- Holds the bearings on which a robot's head turns, on top of the neck plate.
- Datum: the top of the neck plate, 4.76 mm steel, at the centre of its 50 mm hole. The drive comes up through the hole and must be in line.
- The head's spindle runs in two sealed ball bearings, 30 x 42 x 7 mm. Its circlip holds the lower one from 2 mm up; its shoulder sits on the upper one at 28 mm. Between their inner rings lies a sleeve, 12 mm long, with a collar 38 mm in diameter.
- A hardened pin, 4 x 16 mm, limits the turn. It stands 25 mm behind the axis with its top at 34 mm, and takes 116 N sideways.
- Load: someone pushes the head with 50 N, 159 mm up, or pulls at its top with 30 N, 349 mm up.
- Room: 80 mm in diameter; the spindle's flange turns 30 mm up.
- 50 a year.

Both bearing seats must share an axis with the plate's hole, so the holder is a turned part, in 6061-T6.

A spigot of 49.75 mm, 3 mm long, centres it in the hole. A 76 x 5 mm flange takes three M4 screws on a 66 mm circle.

The seats are 41.99 mm, a light press, with a 38.5 mm land between them. The bearings' middles are 19 mm apart, as far as the spindle allows. The pull at the top is the worse load and puts 30 x (349 - 5.5) / 19 = 542 N on the upper one, well within such a bearing's rating.

The stop pin is pressed 10 mm deep into the top face, so 6 mm stand out. The body's 58 mm diameter follows from this pin: it leaves 2 mm of metal on either side of its hole, towards the bearing and towards the outside. Flange holes and pin hole are drilled in a jig, which sets the stop's angle to the screws. The pin hole is then reamed to 3.98 mm, as a drill alone cuts too wide for a press.

The model, in build123d:

```python
"""Neck holder."""

import math
from build123d import *

FIT = 0.02  # slip of a shaft in a hub; press of a key or a dowel
BEARING_PRESS = 0.01  # k5 shaft and K7 housing; shoulders and circlips take the thrust
NECK_PLATE_HOLE = 50
NECK_BEARING = (30, 42, 7)
HOLDER_FLANGE, HOLDER_FLANGE_T, HOLDER_D, HOLDER_L, HOLDER_LAND, HOLDER_PCD, LOWER_BEARING_AT = 76, 5, 58, 28, 38.5, 66, 2
HOLDER_SPIGOT_D, HOLDER_SPIGOT_L = NECK_PLATE_HOLE - 0.25, 3
HOLDER_ANGLES = (30, 150, 270)
STOP_PIN_D = 4
STOP_PIN_R = 25
STOP_PIN_SUNK = 10
CLEAR = {3: 3.4, 4: 4.5, 5: 5.5, 6: 6.6}  # clearance holes
LEAD_IN = 0.5


def ring(diameter, angles):
    return [(diameter / 2 * math.cos(math.radians(a)), diameter / 2 * math.sin(math.radians(a))) for a in angles]


def outline(points, plane=Plane.XY):
    """A face inside straight lines through the points."""
    return plane * Face(Wire.make_polygon([(*p, 0) for p in points]))


def half_section(points):
    """The section of a turned piece, from (diameter, z) points."""
    return outline([(d / 2, z) for d, z in points], Plane.XZ)


def drilled(place, diameter, depth):
    """A blind hole that ends in the drill's point."""
    point = diameter / 2 * math.tan(math.radians(31))
    return Solid.revolve(half_section([(0, 0), (diameter, 0), (diameter, -depth), (0, -depth - point)]), 360, Axis.Z).moved(place)


def seat_section(bearing, land, start, first, length):
    """The bore of a housing for two bearings with a land between them, from its far end back to start."""
    d, width = bearing[1] - BEARING_PRESS, bearing[2]
    return [(d + 2 * LEAD_IN, length), (d, length - LEAD_IN), (d, length - width), (land, length - width), (land, first + width), (d, first + width), (d, start + LEAD_IN), (d + 2 * LEAD_IN, start)]


HOLDER_SCREWS = ring(HOLDER_PCD, HOLDER_ANGLES)

outside = [(HOLDER_SPIGOT_D - 2 * LEAD_IN, -HOLDER_SPIGOT_L), (HOLDER_SPIGOT_D, LEAD_IN - HOLDER_SPIGOT_L), (HOLDER_SPIGOT_D, 0), (HOLDER_FLANGE, 0),
           (HOLDER_FLANGE, HOLDER_FLANGE_T), (HOLDER_D, HOLDER_FLANGE_T), (HOLDER_D, HOLDER_L - LEAD_IN), (HOLDER_D - 2 * LEAD_IN, HOLDER_L)]
with BuildPart() as holder:
    revolve(half_section(outside + seat_section(NECK_BEARING, HOLDER_LAND, -HOLDER_SPIGOT_L, LOWER_BEARING_AT, HOLDER_L)), Axis.Z)
    with Locations(*HOLDER_SCREWS):
        Hole(CLEAR[4] / 2)
    add(drilled(Pos(0, STOP_PIN_R, HOLDER_L), STOP_PIN_D - FIT, STOP_PIN_SUNK + 2), mode=Mode.SUBTRACT)

result = holder.part
```
